This is one long wall of a patrol robot's rain-tight tub, and the battery slides out through it; we build 100 a year. Lengths run from the wall's middle, heights from the ground: the 3 mm aluminium floor pan is 610 mm long with its underside at 116, and the deck's M5 screws land at ±80 and ±285, 37 mm outside the wall's inner face, on a surface at 333. At ±225 sit a drive (pilot 40 at height 150, four M5 on a 52 circle, straight above, below and to each side) and a suspension bracket (two M5 at 216, 20 either side), which can bring 555 N upward 144 mm outside the wall; 52 mm inboard of each drive come a 24 mm guide at 198 with M4 screws 16.5 above and below, and a shelf's M5 screws at 248, 52 and 80 inboard. The battery, 160 wide and 164 high, stands at 136; its hatch pulls outward with 900 N on eight M5 screws, at heights 126 (0 and ±74), 205 and 295 (±91) and 310 (0).

The wall has to join an aluminium pan without leaks, so I weld it, and 5052-H32 welds and folds well. It is laser cut, folded once and tapped. The hatch hole at 310 ends only 5.5 mm below the start of the bend, where folding would pull it oval, so that one is left out of the laser cutting and drilled after the fold.

I choose 6 mm sheet because the bracket, deck and hatch screws thread straight into it, with more than one diameter of thread. The kerb load makes 555 x 0.144 = 80 N m at the wall, which the drive and bracket screws take over a height of 92 mm, about 870 N. The hatch asks only 900 / 8 = 113 N of each screw.

The top folds outward with a 9 mm inner radius into a flange 42 mm beyond the outer face, so the deck seats outside the tub. The bottom edge stops at 118, 2 mm above the pan's underside. That leaves an open corner outside for the weld, and the drives seat on bare wall inside. The battery opening is 166 x 168 with 6 mm corners, which gives the pack 3 mm at each side and 2 above and below.

The model, in CadQuery:

```python
"""Hatch side plate."""

import math
import cadquery as cq

CLEAR = {1.6: 1.8, 2: 2.4, 2.5: 2.9, 3: 3.4, 4: 4.5, 5: 5.5, 6: 6.6, 8: 9.0}
FOAM_GAP = 2
WHEELBASE = 450
CHASSIS_W, CHASSIS_L, CHASSIS_Z, CHASSIS_TOP = 238, 610, 116, 335
SIDE_T = 6
SIDE_BEND = 9
SIDE_FLANGE = 42
WELD_STEP = 2  # the side plates end above the pan's underside: the floor's welds lie outside, in this open corner
WALL_X, WALL_IN = CHASSIS_W / 2, CHASSIS_W / 2 - SIDE_T
END_Y, PLATE_TOP = CHASSIS_L / 2, CHASSIS_TOP - FOAM_GAP
HATCH_HALF = 83
HATCH_Z = (134, 302)
HATCH_SCREWS = [(s * y, z) for s in (-1, 1) for y, z in ((74, 126), (91, 205), (91, 295))] + [(0, 126), (0, 310)]
DECK_SCREWS = [(s * 150, y) for s in (-1, 1) for y in (-285, -80, 80, 285)]
BRACKET_SCREWS = [(s * 20, 216) for s in (-1, 1)]
DRIVE_Z = 150
GEARBOX_PILOT = 40
GEARBOX_PCD = 52
GEARBOX_HOLES = [(GEARBOX_PCD / 2 * a, DRIVE_Z + GEARBOX_PCD / 2 * b) for a, b in ((1, 0), (0, 1), (-1, 0), (0, -1))]
TIE_OUT_X = 230
TIE_OUT_Z = 171
TIE_IN_X = 152
TIE_TILT = 19
RACK_Z = TIE_OUT_Z + round((TIE_OUT_X - TIE_IN_X) * math.tan(math.radians(TIE_TILT)))
RACK_Y = 52
GUIDE_D = 24
GUIDE_PCD = 33
STEER_SHELF_Z = 221
STEER_SHELF_SCREWS = [(y, STEER_SHELF_Z + 27) for y in (52, 80)]

WALL = cq.Workplane("YZ", origin=(WALL_IN, 0, 0))
FLANGE = cq.Workplane("XY", origin=(0, 0, PLATE_TOP - SIDE_T))


def drill(d, points, plane=WALL):
    """Round cutters through the sheet that lies on the plane."""
    return plane.pushPoints(points).circle(d / 2).extrude(SIDE_T)


def side_plate():
    bend_x, bend_z = WALL_X + SIDE_BEND, PLATE_TOP - SIDE_T - SIDE_BEND
    plate = (
        cq.Workplane("XZ")
        .moveTo(WALL_X + SIDE_FLANGE, PLATE_TOP)
        .lineTo(bend_x, PLATE_TOP)
        .tangentArcPoint((WALL_IN, bend_z), relative=False)
        .lineTo(WALL_IN, CHASSIS_Z + WELD_STEP)
        .lineTo(WALL_X, CHASSIS_Z + WELD_STEP)
        .lineTo(WALL_X, bend_z)
        .tangentArcPoint((bend_x, PLATE_TOP - SIDE_T), relative=False)
        .lineTo(WALL_X + SIDE_FLANGE, PLATE_TOP - SIDE_T)
        .close()
        .extrude(END_Y, both=True)
    )
    for e in (-1, 1):
        for d, points in (
            (GEARBOX_PILOT + 0.2, [(0, DRIVE_Z)]),
            (CLEAR[5], GEARBOX_HOLES + STEER_SHELF_SCREWS),
            (5, BRACKET_SCREWS),
            (GUIDE_D + 0.3, [(RACK_Y, RACK_Z)]),
            (CLEAR[4], [(RACK_Y, RACK_Z + s * GUIDE_PCD / 2) for s in (-1, 1)]),
        ):
            plate = plate.cut(drill(d, [(e * (WHEELBASE / 2 - y), z) for y, z in points]))
    return plate.cut(drill(5, [(x, y) for x, y in DECK_SCREWS if x > 0], FLANGE))


hatch = (
    WALL.center(0, sum(HATCH_Z) / 2)
    .rect(2 * HATCH_HALF, HATCH_Z[1] - HATCH_Z[0])
    .extrude(SIDE_T)
    .edges("|X")
    .fillet(6)
)

result = side_plate().cut(hatch).cut(drill(5, HATCH_SCREWS))
```
